Each end of a laser cutter's gantry rides on an aluminium foot plate, 390 long, over its guide blocks and a turning pinion. Bellows close the space below it at front and rear, but the two long sides are open. This part closes one of them.

- Datum: the foot plate's underside is z = 0, its long edge x = 0, inward negative, and y = 0 is mid-length.
- M4 threads, 13 deep, lie at x = -11.5, y = ±90.
- On the outer edge, a guide block begins at x = -21. A fixed cover passes below, its top at z = -43, with screw heads up to z = -40.2.
- On the inner edge, a fixed switch passes at x = -24.5, its top at z = -3. The pinion begins at x = -51. The girder's top lies at z = -70, and the table's frame stands 14 mm outside the edge, as high as the plate's underside.
- It must keep fingers and sparks out, and ride along at 2 m/s.
- One design for all four edges; 240 a year.

A short skirt that carries no load can be a folded angle. It is 2 mm DC01, laser-cut, bent once and powder-coated.

The upright leg hangs flush with the plate's edge, and comes in two depths. On the outer edges it is 37 deep. That leaves 3.2 mm over the cover's screw heads, enough to pass them at speed, and 6 mm over the cover between them. Only a fingertip enters there, and the block lies 19 mm behind the leg.

On the inner edges the leg is 64 deep, which leaves 6 mm over the girder, and the pinion lies 49 mm behind it. A leg of 37 would leave 33 mm open there. The table's frame hides this from the side, but leaves a slot of 14 mm from above, and a finger that goes down it could reach under such a guard to the pinion.

The outer edges have no room for a leg of 64, so the need for one design on all four edges is missed. The two guards differ only in this depth, and 120 of each are made a year; the lead engineer has to agree to that. The program ends in the inner guard, and builds the outer one when no depth is given.

Each is as long as the foot plate, 390, so it meets the bellows at both ends. The bellows reach only 39 mm below the plate, so a finger in the slot can still go under them and round the inner guard's rear end. That way is 39 mm down and 86 mm across to the pinion, 125 in all, which is more than a finger's length. The protection on the inner side is still to be tested, there too.

The other leg lies under the plate, where two M4 screws hold it through 4.5 mm holes. It is 19 wide. On the outer edge the guide block starts at 21, so 2 mm remain; on the inner edge it ends 5.5 mm short of the switch. A wider leg would touch the block on the outer edge.

The holes are symmetrical about the middle, so the guard fits when it is turned round.

CAD program (OpenSCAD, mm):

```openscad
// Foot guard.

$fn = 96;

SHEET = 2;
BEND_R = 2;
CLEAR_4 = 4.5;  // ISO 273
FOOT_FRONT = -50;
FOOT_REAR = 340;
INNER_GUARD_H = 64;  // on an inner edge, over the girder
GUARD_FLANGE = 19;
GUARD_SCREW = 11.5;
GUARD_PITCH = 180;
EPS = 0.01;

function arc(centre, r, from, to, steps = $fn / 4) =
    [for (k = [0:steps])
        let (a = from + (to - from) * k / steps)
        centre + r * [cos(a), sin(a)]];

// The section of a folded sheet: one leg down, one flange back, and the bend between them.
module folded(deep, flange, t = SHEET, r = BEND_R) {
    centre = [-(r + t), -(r + t)];
    polygon(concat(
        [[0, -deep]],
        arc(centre, r + t, 0, 90),
        [[-flange, 0], [-flange, -t]],
        arc(centre, r, 90, 0),
        [[-t, -deep]]
    ));
}

// Hangs from each long edge of a foot plate, between the two bellows, to keep fingers and sparks from pinion and blocks.
module foot_guard(deep) {
    difference() {
        rotate([90, 0, 0])
            linear_extrude(FOOT_REAR - FOOT_FRONT, center = true)
                folded(deep, GUARD_FLANGE);
        for (y = [-GUARD_PITCH / 2, GUARD_PITCH / 2])
            translate([-GUARD_SCREW, y, -SHEET - EPS])
                cylinder(d = CLEAR_4, h = SHEET + 2 * EPS);
    }
}

foot_guard(INNER_GUARD_H);  // for an inner edge
```
